Between a panic bar's push pad and its latch there is one lever, on a 5 mm pin. That pin is the datum; forward is toward the latch, and the door's face is 30 mm below.

- The pin's cheeks are 22 mm apart inside. A latch 15 mm wide and a spacer 16 mm long sit in the middle, inside the lever.
- A plate under the pad, 26 mm wide, lies 28.8 mm up, from 65.5 to 83.5 mm behind the pin. It comes down 22 mm and moves up to 3.6 mm back.
- The latch's 5 mm drive pin, at 29.2 forward and 4.7 up, must be lifted to 27 forward and 12 up, with 2 mm or more of pad travel to spare. It must be free to rise on its own.
- A cam for outside entry, 18 to 26 mm below the pin, pushes forward from 11 mm forward and must work the lever too.
- Load from the pad: up to 220 N.
- 30,000 a year.

To lift the drive pin that far the lever has to turn 14.8 degrees. A tail centred 69 mm back and 20.8 mm up drops 18.3 mm in that turn, which leaves 3.7 mm of the pad's travel for play. The tail's end is round, 8 mm in radius, so it rolls and slides under the plate without digging in.

The latch and spacer take the middle, so the lever is a channel: two 2 mm legs, 16.4 mm apart inside, with 0.8 mm to each cheek. The nose lies under the drive pin and only pushes up, so the pin can lift away by itself. Each leg also has a foot that reaches down in front of the cam, with 0.3 mm of gap.

A 28 mm web joins the legs behind the pin, with their edges cut back beside it for the bends. At the pin, 220 N on 69 mm is 15 Nm, and legs about 20 mm deep see roughly 55 N/mm². It is S355 sheet from a progressive die, tumbled and zinc plated.

The part in OpenSCAD (millimetres):

```openscad
// Operating lever. The pad presses its tail, or the trim cam its legs; its nose lifts the bolt's drive pin.

$fn = 96;

function polar(r, angle, origin = [0, 0]) = origin + r * [cos(angle), sin(angle)];

function bearing(a, b) = atan2(b[1] - a[1], b[0] - a[0]);

RAIL_Z = 4;
PAD_TOP = 62;
PAD_T = 1.2;
HOLE = 5.1;
GRIP = 28;
LINK_T = 2;
FRAME_T = 3;
PLATE_T = RAIL_Z;
LATCH_AT = [13, 42];
DRIVE_R = 13;
DRIVE_ANGLE = -34;
LEVER_AT = [53, 30];
LEVER_PLAY = 0.8;
TAIL_L = 69;
TAIL_R = 8;
LEVER_W = GRIP - 2 * (FRAME_T + LEVER_PLAY);
LEVER_WEB = [19, -16];
LEVER_RISE = 24;
LEVER_WEB_L = 28;
CAM_X = 49;
CAM_W = 14;
DRIVE = polar(DRIVE_R, DRIVE_ANGLE, LATCH_AT);
SHOE_Z = PAD_TOP - PAD_T - LINK_T;

// The arc of radius r that rounds corner b between its neighbours a and c.
function fillet(a, b, c, r) =
    let (
        u = (a - b) / norm(a - b),
        v = (c - b) / norm(c - b),
        half = acos(u * v) / 2,
        centre = b + (u + v) / norm(u + v) * r / sin(half),
        start = bearing(centre, b + u * r / tan(half)),
        turn = sign(cross(v, u)) * (180 - 2 * half),
        steps = ceil($fn * abs(turn) / 360)
    )
    [for (i = [0 : steps]) polar(r, start + turn * i / steps, centre)];

// An outline through corners [x, y] or [x, y, radius].
module rounded(corners) {
    n = len(corners);
    points = [for (c = corners) [c[0], c[1]]];
    polygon([
        for (i = [0 : n - 1])
            each len(corners[i]) == 3
                ? fillet(points[(i + n - 1) % n], points[i], points[(i + 1) % n], corners[i][2])
                : [points[i]]
    ]);
}

// A rectangle standing on height 0, with its lower corners rounded.
module trough(width, edge, r) {
    hull() {
        for (side = [-1, 1])
            translate([side * (width / 2 - r), r]) circle(r);
        translate([-width / 2, r]) square([width, edge - r]);
    }
}

// A U channel along X with the web's outer face at height 0 and the legs' ends at height edge.
module channel(width, t, edge, length) {
    rotate([90, 0, 90])
        linear_extrude(length, center = true)
            difference() {
                trough(width, edge, 2 * t);
                translate([0, t]) trough(width - 2 * t, edge, t);
            }
}

aim = bearing(LEVER_AT, DRIVE);
reach = norm(DRIVE - LEVER_AT);
root = polar(reach - 5, aim, polar(HOLE / 2, aim + 90));
nose = polar(reach + 4, aim, polar(HOLE / 2, aim + 90));
tail = [TAIL_L, SHOE_Z - TAIL_R - LEVER_AT[1]];
leg = CAM_X - CAM_W / 2 - 0.3 - LEVER_AT[0];
sole = PLATE_T + 1.5 - LEVER_AT[1];
web = LEVER_WEB;
rise = LEVER_RISE;
step = 2 * LINK_T + 1.5;
web_end = polar(LEVER_WEB_L, rise, web);

outline = [
    [leg - 8, sole, 3],
    [leg, sole, 1],
    [leg, -15, 2],
    [each polar(step, rise + 90, web), 1],
    polar(1, rise - 90, web),
    polar(1, rise - 90, web_end),
    [each polar(step, rise + 90, web_end), 1],
    polar(TAIL_R, -60, tail),
    polar(TAIL_R, 130, tail),
    [45, 14, 15],
    [4, 7, 20],
    [-16, 8, 6],
    [each root, 2],
    [each nose, 1],
    [each polar(6, aim + 90, nose), 2],
    [leg - 9, -7, 4],
];

module profile() {
    rotate([90, 0, 0])
        linear_extrude(2 * GRIP, center = true)
            difference() {
                union() {
                    rounded(outline);
                    translate(tail) circle(TAIL_R);
                }
                circle(HOLE / 2);
            }
}

module lever() {
    intersection() {
        translate([web[0], 0, web[1]])
            rotate([0, -rise, 0])
                channel(LEVER_W, LINK_T, 60, 160);
        profile();
    }
}

lever();
```
